- Closes the rear of a small brushless motor and holds the rotor's rear bearing. 20,000 a year.
- Datum: a step in the steel shell at z = 0, positive rearward; shell bore 39 behind it.
- Bearing 16 × 5, from z = -1 to 4. It must slide, pushed forward by a wave washer: 20 N, 0.9 high when fitted.
- Three M2 screws on a 34.8 circle at 60°, 180° and 300° pull the shield forward.
- Rear cover: two M2.5 screws at radius 14.7, at 90° and 270°, heads to the rear. Its ceiling is at z = 7.0.
- A 2 mm locating post at radius 17.1 and 100° enters 2.8 from the front.
- At 0° nine leads rise in a row 11.3 from the axis and leave outward. A grommet 21.4 wide reaches in to radius 18.2.

The closed hub, the disc and the lead opening make an awkward shape to cut from bar but an easy casting, so the shield is die-cast in A380. Only the surfaces that fit are turned: rim, face and bearing seat, in one holding on the hub, so the bearing is true to the shell.

The seat is 16.01, loose enough for the wave washer to push the bearing. Its shoulder at z = 4.9 leaves the spring exactly 0.9. The hub ends at 6.7, 0.3 below the cover.

The disc is 3.5 thick, enough thread for the cover's M2.5 screws. The M2 screws pass through 2.3 holes.

The notch at 0° is 21.6 wide and starts 10.45 from the axis, just outside the hub, so leads and grommet both fit. Its sides have 3° of draft. A countersunk 2.1 hole takes the post and fixes the shield's angle.

The part in FreeCAD (millimetres):

```python
"""Rear end shield."""

import FreeCAD as App
import Part
from FreeCAD import Vector
from math import cos, radians, sin, tan

EDGE = 0.3
SPIGOT_PLAY = 0.04
SHIELD_D = 39
REAR_SHIELD_AT = 116.5
REAR_SHIELD_T = 3.5
LOCATOR_ANGLE = 100
LOCATOR_HOLE_D = 2.1
LOCATOR_SINK_D = 2.7
THROUGH_PCD = 34.8
THROUGH_ANGLE = 60
THROUGH_HOLE_D = 2.3
BEARING_D = 16
BEARING_W = 5
REAR_BEARING_AT = 115.5
LIP_D = 12.5
WAVE_ROOM = 0.9
HUB_D, HUB_END_AT = 20, 123.2
CAST_DRAFT = 3
COVER_SCREW_R = 14.7
POST_R = 17.1
SHIELD_NOTCH_X, SHIELD_NOTCH_W = 10.45, 21.6


def polar(r, angle):
    return Vector(r * cos(radians(angle)), r * sin(radians(angle)), 0)


def turned(points):
    """Revolves a half section of (diameter, z) points about Z."""
    section = [Vector(d / 2, 0, z) for d, z in points]
    face = Part.Face(Part.makePolygon(section + section[:1]))
    return face.revolve(Vector(0, 0, 0), Vector(0, 0, 1), 360)


def locator_hole():
    """Takes an insulator's post, which enters at z = 0."""
    hole = Part.makeCylinder(LOCATOR_HOLE_D / 2, REAR_SHIELD_T)
    return hole.fuse(Part.makeCone(LOCATOR_SINK_D / 2, 0, LOCATOR_SINK_D / 2))


def rear_shield_face():
    """The machined side: spring seat, bearing seat, nose and rim."""
    nose, rim = REAR_BEARING_AT - REAR_SHIELD_AT, SHIELD_D - SPIGOT_PLAY
    seat = nose + BEARING_W + WAVE_ROOM
    return [(0, seat + 0.4), (LIP_D - 2.4, seat + 0.4), (LIP_D - 1.6, seat), (BEARING_D + 0.01, seat), (BEARING_D + 0.01, nose + EDGE), (BEARING_D + 2 * EDGE, nose), (HUB_D - 1, nose), (HUB_D - 1, 0),
            (rim - 0.4, 0), (rim, 0.2), (rim, REAR_SHIELD_T)]


def rear_shield_back():
    """The side that stays as cast: the bearing's closed hub."""
    top = HUB_END_AT - REAR_SHIELD_AT
    return [(HUB_D + 0.7, REAR_SHIELD_T), (HUB_D - 0.1, REAR_SHIELD_T + 0.4), (HUB_D - 0.5, top - 0.5), (HUB_D - 1.5, top), (0, top)]


def notch_outline(z, grow):
    """The notch's outline at z, rounded at its two inner corners."""
    r = 1.5 + grow
    cx, cy = SHIELD_NOTCH_X + 1.5, SHIELD_NOTCH_W / 2 - 1.5
    near, far, side = cx - r, SHIELD_NOTCH_X + SHIELD_D + grow, cy + r
    up = Vector(0, 0, 1)
    return Part.Wire([
        Part.makeLine(Vector(far, -side, z), Vector(far, side, z)),
        Part.makeLine(Vector(far, side, z), Vector(cx, side, z)),
        Part.makeCircle(r, Vector(cx, cy, z), up, 90, 180),
        Part.makeLine(Vector(near, cy, z), Vector(near, -cy, z)),
        Part.makeCircle(r, Vector(cx, -cy, z), up, 180, 270),
        Part.makeLine(Vector(cx, -side, z), Vector(far, -side, z)),
    ])


def shield_notch():
    """The way for the leads and the room for the grommet."""
    depth = REAR_SHIELD_T + 2
    top = notch_outline(REAR_SHIELD_T, 0)
    bottom = notch_outline(REAR_SHIELD_T - depth, depth * tan(radians(CAST_DRAFT)))
    return Part.makeLoft([bottom, top], True, True)


shield = turned(rear_shield_face() + rear_shield_back())
shield = shield.cut(shield_notch())
for i in range(3):
    at = polar(THROUGH_PCD / 2, THROUGH_ANGLE + i * 120)
    shield = shield.cut(Part.makeCylinder(THROUGH_HOLE_D / 2, REAR_SHIELD_T, at))
for angle in (90, 270):  # M2.5
    shield = shield.cut(Part.makeCylinder(2.5 / 2, REAR_SHIELD_T, polar(COVER_SCREW_R, angle)))
shield = shield.cut(locator_hole().translated(polar(POST_R, LOCATOR_ANGLE)))

result = shield.removeSplitter()
Part.show(result)
```
